We need the cover that closes a micro servo from below. Measure from the centre of the seam with the middle case, z up; that case is 23.2 × 12 mm there, with an 11.5 × 10 mm opening from x = −10.6 to 0.9. The opening's corners are rounded to 0.25 mm, and screw bosses of 1.5 mm radius fill its two −x corners, inward to x = −8.65 and y = ±3. You have 7.4 mm below the seam.

The motor (10 mm round, 8 mm over flats facing ±x, axis x = 5.95) hangs down to z = −2.9. Its rear boss, 4 mm round, reaches −3.6, and its two solder tags, at y = ±3.2, reach −3.9. Its glue needs a backstop against knocks. The control board, 11.3 × 9.7 mm with its two −x corners cut off by 2.9 mm, centred at x = −4.85, must rest with its underside at +0.8.

Three 1.1 mm wires side by side leave through the −x end at the seam, and a tug on them mustn't reach the solder. Four screws at (±10.15, ±4.5), 1.2 mm with 2 × 0.5 mm heads, seat at −4.6; their heads shouldn't stand proud. Dusty use, 200,000 a year.

The motor's tags set the depth: they end 0.2 mm above a 1.1 mm floor, which makes the cover 5.2 mm high. It is a PA6 moulding, drawn straight with 0.5° draft.

Four lips, 0.9 mm thick, rise 0.8 mm past the seam. They do two jobs: they locate the cover in the middle case with 0.05 mm a side, and their tops carry the board. The two lips beside x = 0.9 have their outer corners rounded to 0.25 mm, because square ones would bite 0.03 mm into the rounded corners of the opening. Two ribs on the floor end 0.05 mm under the motor, so a knock can't push it far if the glue lets go.

The notch for the wires is 3.5 mm wide and 1.1 mm deep, just their thickness. A 0.2 mm ridge across it squeezes them to 0.9 mm against the middle case, which takes the tug.

The corners are stepped by 0.6 mm, so the 0.5 mm screw heads stay inside the outline. Solid bosses stand over the steps, where the floor alone would be only 0.5 mm thick.

CAD program (build123d, mm):

```python
"""Bottom cover. Here z = 0 is its underside; the seam, from which the brief measures, lies at z = 5.2."""

import math
from collections import namedtuple
from build123d import *

CASE_L = 23.2
CASE_W = 12
LOW_SEAM = 5.2
CORNER_R = 1
COVER_CORNER_R = 0.7
EDGE_R = 0.4
DRAFT = 0.5
WALL = 1
FLOOR = 1.1
FIT = 0.05  # a side, where a lip, can or board is located
LEAD_IN = 0.2
ROOT_R, FLOOR_R = 0.25, 0.15  # inside corners of the mouldings
STEP, STEP_H = 2.6, 0.6  # corner steps for the screw heads
SCREW_X, SCREW_Y = 10.15, 4.5
SCREW_HOLE = 1.3
BOSS_R = 1.5
Stage = namedtuple("Stage", "module pinion wheel shift pinion_d wheel_d face")
STAGES = [
    Stage(0.3, 7, 30, 0.4, 2.85, 9.4, 0.8),
    Stage(0.25, 10, 38, 0.5, 3.2, 9.9, 1.1),
    Stage(0.25, 11, 37, 0.35, 3.42, 9.6, 2),
    Stage(0.4, 7, 23, 0.3, 3.76, 9.76, 4.4),
]
END_PLAY = 0.05
DECK_UNDER = 14.3
PARTITION_X = 0.9
OUTPUT_X = -5.6
MOTOR_D = 10
MOTOR_FLATS = 8
MOTOR_L = 12
MOTOR_RIB_L = 1.4
LIP_L, LIP_T, LIP_H, RIB_T = 1.6, 0.9, 0.8, 0.9
LEAD_D = 1.1
NOTCH_W, PINCH = 3.5, 0.2


def centres(stage):
    return stage.module * (stage.pinion + stage.wheel) / 2


IDLER_X = OUTPUT_X + centres(STAGES[3])
MOTOR_X = IDLER_X + centres(STAGES[0])
SCREWS = [(x, y) for x in (-SCREW_X, SCREW_X) for y in (-SCREW_Y, SCREW_Y)]
UP = (Align.CENTER, Align.CENTER, Align.MIN)


def flatted(diameter, flats, z, x=0):
    """A round section with two flats that face along x."""
    with BuildSketch(Plane.XY.offset(z)) as section:
        with Locations((x, 0)):
            Circle(diameter / 2)
            Rectangle(flats, 2 * diameter, mode=Mode.INTERSECT)
    return section.sketch


def room(length, width, z, gap=0, end=None):
    """The inside of a case of that length and width, between its four screw bosses; end cuts it short along x."""
    with BuildSketch(Plane.XY.offset(z)) as section:
        Rectangle(length - 2 * (WALL + gap), width - 2 * (WALL + gap))
        for x, y in SCREWS:
            with Locations((x + math.copysign(BOSS_R, x), y + math.copysign(BOSS_R, y))):
                RectangleRounded(4 * BOSS_R + 2 * gap, 4 * BOSS_R + 2 * gap, BOSS_R + gap, mode=Mode.SUBTRACT)
        if end is not None:
            with Locations((end, 0)):
                Rectangle(length, width, align=(Align.MAX, Align.CENTER), mode=Mode.INTERSECT)
        corners = [v for axis in (Axis.X, Axis.Y) for wall in (0, -1) for v in section.vertices().group_by(axis)[wall]]
        fillet(list(dict.fromkeys(corners)), ROOT_R)
    return section.sketch


def drafted(sketch, height, radius=0):
    """That sketch raised by height (sunk, if it is negative), with its sides leaning in by the draft and its far edges rounded."""
    start = Plane(origin=(0, 0, sketch.center().Z), z_dir=(0, 0, math.copysign(1, height)))
    with BuildPart() as body:
        extrude(sketch, height, dir=(0, 0, 1))
        draft(body.faces().sort_by(Axis.Z)[1:-1], start, DRAFT)
        if radius:
            fillet(body.edges().group_by(Axis.Z)[-1 if height > 0 else 0], radius)
    return body.part


with BuildSketch(Plane.XY.offset(LOW_SEAM)) as outline:
    RectangleRounded(CASE_L, CASE_W, COVER_CORNER_R)
with BuildSketch(Plane.XY.offset(LOW_SEAM)) as ledges:
    with Locations((BOSS_R - SCREW_X + LIP_L / 4, 0), (PARTITION_X - FIT - LIP_L / 2, 0)):
        with GridLocations(0, CASE_W - 2 * WALL, 1, 2):
            Rectangle(LIP_L, 2 * (LIP_T + FIT))
with BuildPart() as cover:
    add(drafted(outline.sketch, -LOW_SEAM, EDGE_R))
    with BuildSketch():
        with GridLocations(CASE_L, CASE_W, 2, 2):
            RectangleRounded(2 * STEP, 2 * STEP, CORNER_R)
    extrude(amount=STEP_H, mode=Mode.SUBTRACT)
    add(drafted(room(CASE_L, CASE_W, LOW_SEAM) - ledges.sketch, FLOOR - LOW_SEAM, FLOOR_R), mode=Mode.SUBTRACT)

    # Lips that enter the middle case and carry the board; their outer corners are rounded to clear those of the opening
    extrude(room(CASE_L, CASE_W, LOW_SEAM, FIT, PARTITION_X - FIT) & ledges.sketch, LIP_H, dir=(0, 0, 1))

    # Room for the motor's brush cap, and two ribs that back up the motor's glue in a knock
    add(drafted(flatted(MOTOR_D + 4 * FIT, MOTOR_FLATS + 2 * FIT, LOW_SEAM, MOTOR_X), DECK_UNDER - MOTOR_L - LOW_SEAM - LEAD_IN), mode=Mode.SUBTRACT)
    with BuildSketch(Plane.XY.offset(FLOOR)):
        with Locations((MOTOR_X - (MOTOR_FLATS - MOTOR_RIB_L) / 2, 0)):
            Rectangle(MOTOR_RIB_L, RIB_T)
        with Locations((MOTOR_X + MOTOR_FLATS / 2 - MOTOR_RIB_L, 0)):
            Rectangle(MOTOR_RIB_L + WALL, RIB_T, align=(Align.MIN, Align.CENTER))
    extrude(amount=DECK_UNDER - MOTOR_L - END_PLAY - FLOOR, taper=DRAFT)

    # A ridge in the notch pinches the lead against the middle case, so that a pull doesn't reach the solder
    with Locations((-CASE_L / 2 + WALL / 2, 0, LOW_SEAM - LEAD_D)):
        Box(2 * WALL, NOTCH_W, LEAD_D, align=UP, mode=Mode.SUBTRACT)
        Box(WALL / 2, NOTCH_W, PINCH, align=UP)
    with Locations(*SCREWS):
        Cylinder(SCREW_HOLE / 2, LOW_SEAM, align=UP, mode=Mode.SUBTRACT)

result = cover.part
```
